Two ball bearings steady a shaft in a robot's wrist, and something must hold their inner rings apart.

The bearings are 30 × 42 × 7 mm. Their outer rings rest on the two ends of a housing land, 74 mm long with a 39 mm bore. Their inner rings are pressed on journals of 30.01 mm, and the shaft between is 29.9. Each inner ring's face reaches out to 33.8 mm across; a seal begins there and must not be touched.

Requirements:
1. Neither squeeze the bearings nor leave them loose.
2. Slide over the journals by hand.
3. Bear 10 kN while the second bearing is pressed on, and 200 N of gear thrust in use.
4. Turn with the shaft at 2,700 rpm, clear of the housing.
5. 300 a year.

The length follows from the housing: 74 mm between the outer rings' seats means 74 mm between the inner rings. Any shorter and pressing would load the balls; any longer and the pair would have play. A turned 74 mm without a tolerance may be 0.3 mm out, which misses requirement 1. So I match each spacer to its own housing: the land is measured, the spacer is turned 0.2 mm longer, within 0.05 mm, with chamfers of 0.6 mm, and about 0.1 mm is ground off each end. The program's note gives the drawing its limits: the length is that of the housing's land within 0.02 mm, and the end faces are parallel within 0.01 mm. Spacer and housing then stay together as a pair.

I turn it from C45 tube. The bore is 30.1 mm, which passes the 30.01 journals by hand. The outside is 34 mm, so 2.5 mm remain to the housing all round.

Chamfers of 0.5 mm inside and out narrow each end face to a ring from 31.1 to 33 mm across. It therefore bears on the inner ring only and stays off the seal. That ring has 96 mm², so pressing with 10 kN gives about 104 MPa, which C45 takes without heat treatment. The gear's thrust is negligible beside it.

CAD program (OpenSCAD, mm):

```openscad
// Bearing spacer.

$fn = 96;

LEAD_IN = 0.5;
PAIR_GAP = 74;  // between the two bearings; the spacer's ends are ground to match its housing's measured land within 0.02, and parallel within 0.01
outer = 34;
inner = 30.1;

// Half section of (radius, z), with a lead-in on every corner
rotate_extrude()
    polygon([
        [outer / 2 - LEAD_IN, 0],
        [outer / 2, LEAD_IN],
        [outer / 2, PAIR_GAP - LEAD_IN],
        [outer / 2 - LEAD_IN, PAIR_GAP],
        [inner / 2 + LEAD_IN, PAIR_GAP],
        [inner / 2, PAIR_GAP - LEAD_IN],
        [inner / 2, LEAD_IN],
        [inner / 2 + LEAD_IN, 0]
    ]);
```
